- Datum: the face against the motor housing; forward is toward the rotor.
- Job: closes the back of a servo motor, carries the rear bearing and carries a holding brake behind it.
- Motor housing in front and brake housing 10 mm behind: each has a 161 H7 bore, 39 mm deep in the motor housing and 7.5 mm deep in the brake housing. Both have the same outline, which the plate follows: four finned sides, each 113 mm wide and 90 mm from the axis, and a barrel of 87.5 mm radius that shows between them. Eight M8 screws pass at (±78, ±47) and (±47, ±78) mm; a 4 mm dowel through the plate, 85 mm above the axis, locates both.
- Bearing: 72 mm outside, 17 mm wide, front face 13 mm forward. It must slide, with a wave washer in a 2 mm space behind it (250 N). Load 540 N; the seat warms by up to 60 K.
- A brake hub 48 mm across, already on the shaft, must pass through.
- Brake body: 147.9 mm pilot, three M6 screws on a 67 mm radius at 0, 120 and 240°; 5 kg, 50 N m.
- Beyond 50 mm radius, lead loops allow nothing more than 8 mm forward.
- Joints IP65; 3,000 a year.

The plate needs a spigot on each face and a bearing boss, all on one axis. I forge it in 6061-T6 with drafted pockets and turn the seats.

The bearing seat is 72 H6, so the race can slide. Over 60 K the aluminium outgrows the race by about 0.05 mm, and the race could then creep round. A 76 mm groove, 3.15 mm wide, holds a 2.5 mm O-ring that grips it with 20 % squeeze.

Behind the washer a 4 mm web narrows to a 50 mm bore, which passes the 48 mm hub with 1 mm all round. The rear spigot is bored to 148 mm and centres the brake body, so no separate adapter is needed. Three solid bosses take its M6 threads.

Both spigots are 160.96 mm across and 7 mm long, with O-ring grooves. Between boss and rim the pockets leave a 5 mm web, stiffened by six ribs.

The part in build123d (millimetres):

```python
"""Middle plate."""

from math import cos, radians, sin, tan
from build123d import *

FRAME = 180
ARM = 113                  # width of each finned side
BARREL_R, RECESS_R = 87.5, 3.5   # the barrel shows in the four corner recesses
FIN_R = 0.6
TIE_AT = (78, 47)
TIES = [(sx * a, sy * b) for a, b in (TIE_AT, TIE_AT[::-1]) for sx in (1, -1) for sy in (1, -1)]
DOWEL_D = 4
DOWEL_AT = (0, 85)
SEAT_D = 161
SPIGOT_D, SPIGOT_L = SEAT_D - 0.04, 7
GLAND_D = 158
GLAND_W = 2.65
GLAND_AT = 1.6
LEAD = 0.5                 # lead-in chamfers
EDGE = 0.3                 # break of the cut edges that a hand meets
DRAFT, RIB_T, POCKET_R, POCKET_CORNER = 5, 4, 73.5, 4.5   # forged pockets
CLEAR = {2: 2.2, 2.5: 2.9, 3: 3.4, 4: 4.5, 5: 5.5, 6: 6.6, 8: 9}
FLANGE_T = 20
HOUSING_L = 172
MIDDLE_T = 10
Z_HOUSING = -FLANGE_T
Z_MIDDLE = Z_HOUSING - HOUSING_L
REAR_BEARING = (35, 72, 17)
Z_REAR_BEARING = Z_MIDDLE + 13
WAVE_GAP = 2
CREEP_GROOVE = (76, 3.15)
BRAKE_D = 148
BRAKE_BORE = 50
BRAKE_SCREW_R = 67


def polar(r, degrees):
    return r * cos(radians(degrees)), r * sin(radians(degrees))


def circle_of(r, count, start=0):
    return [polar(r, start + k * 360 / count) for k in range(count)]


def half_section(points):
    """A turned profile of (radius, z) corners, to revolve about z."""
    with BuildSketch(Plane.XZ) as section:
        with BuildLine():
            Polyline(*points, close=True)
        make_face()
    return section.sketch


def plate_outline(stock=0.0):
    with BuildSketch() as outline:
        Rectangle(FRAME + 2 * stock, ARM + 2 * stock)
        Rectangle(ARM + 2 * stock, FRAME + 2 * stock)
        Circle(BARREL_R + stock)
        fillet([v for v in outline.vertices() if max(abs(v.X), abs(v.Y)) < BARREL_R], RECESS_R)
    return outline.sketch


def plate_rim():
    """The outline as it is milled, with its corners rounded like the housings' edge fins."""
    with BuildSketch() as rim:
        add(plate_outline())
        fillet([v for v in rim.vertices() if max(abs(v.X), abs(v.Y)) > BARREL_R], FIN_R)
    return rim.sketch


def spigot(face, way):
    """Corners of a spigot with its O-ring groove, from the shoulder at z = face out to its tip."""
    r, g = SPIGOT_D / 2, GLAND_D / 2
    steps = [(r, 0), (r, GLAND_AT), (g, GLAND_AT), (g, GLAND_AT + GLAND_W), (r, GLAND_AT + GLAND_W), (r, SPIGOT_L - LEAD), (r - LEAD, SPIGOT_L)]
    return [(x, face + way * z) for x, z in steps]


def ribbed_pockets(inner, outer, floor, depth, ribs, bosses=(), start=0):
    """Drafted sectors between radial ribs and round bosses; they open from z = floor over depth (negative: downward)."""
    with BuildSketch(Plane.XY.offset(floor)) as plan:
        Circle(outer)
        Circle(inner, mode=Mode.SUBTRACT)
        with PolarLocations(outer / 2 + 1, ribs, start):
            Rectangle(outer, RIB_T + 2 * abs(depth) * tan(radians(DRAFT)), mode=Mode.SUBTRACT)
        for at, r in bosses:
            with Locations(at):
                Circle(r, mode=Mode.SUBTRACT)
        fillet(plan.vertices(), POCKET_CORNER)
    with BuildPart() as pockets:
        for sector in plan.sketch.faces():
            extrude(sector if sector.normal_at().Z * depth > 0 else -sector, abs(depth), taper=-DRAFT)
        fillet(pockets.edges().filter_by_position(Axis.Z, floor - 0.01, floor + 0.01), POCKET_CORNER / 2)
    return pockets.part


MIDDLE_BOSS_END = Z_REAR_BEARING - Z_MIDDLE
MIDDLE_FLOOR = MIDDLE_BOSS_END - REAR_BEARING[2] - WAVE_GAP
MIDDLE_BOSS = [(45, SPIGOT_L), (45, MIDDLE_BOSS_END)]
MIDDLE_BORE = [(REAR_BEARING[1] / 2 + 2 * LEAD, MIDDLE_BOSS_END), (REAR_BEARING[1] / 2, MIDDLE_BOSS_END - 2 * LEAD),
               (REAR_BEARING[1] / 2, MIDDLE_FLOOR), (BRAKE_BORE / 2, MIDDLE_FLOOR), (BRAKE_BORE / 2, -MIDDLE_T)]   # the web passes over the brake hub
CREEP_AT = MIDDLE_BOSS_END - REAR_BEARING[2] / 2
BRAKE_REGISTER = [(BRAKE_D / 2 + LEAD, -MIDDLE_T - SPIGOT_L), (BRAKE_D / 2, -MIDDLE_T - SPIGOT_L + LEAD), (BRAKE_D / 2, -MIDDLE_T)]
BRAKE_MOUNTS = circle_of(BRAKE_SCREW_R, 3)


def middle_pockets():
    """Ribbed hollow round the bearing boss."""
    return [ribbed_pockets(43, POCKET_R, -5, 20, 6, [(at, 8.5) for at in BRAKE_MOUNTS])]


with BuildPart() as plate:
    extrude(plate_rim(), -MIDDLE_T)
    chamfer(plate.faces().filter_by(Axis.Z).edges(), EDGE)
    revolve(half_section([(0, 0), *spigot(0, 1), *MIDDLE_BOSS, (0, MIDDLE_BOSS_END)]), Axis.Z)
    revolve(half_section([*spigot(-MIDDLE_T, -1), *BRAKE_REGISTER]), Axis.Z)
    add(middle_pockets(), mode=Mode.SUBTRACT)
    revolve(half_section([(0, MIDDLE_BOSS_END), *MIDDLE_BORE, (0, -MIDDLE_T)]), Axis.Z, mode=Mode.SUBTRACT)
    with Locations((0, 0, CREEP_AT)):
        Cylinder(CREEP_GROOVE[0] / 2, CREEP_GROOVE[1], mode=Mode.SUBTRACT)
    with Locations(*TIES):
        Hole(CLEAR[8] / 2)
    with Locations(*BRAKE_MOUNTS):
        Hole(3)
    with Locations(DOWEL_AT):
        Hole(DOWEL_D / 2)

result = plate.part
```
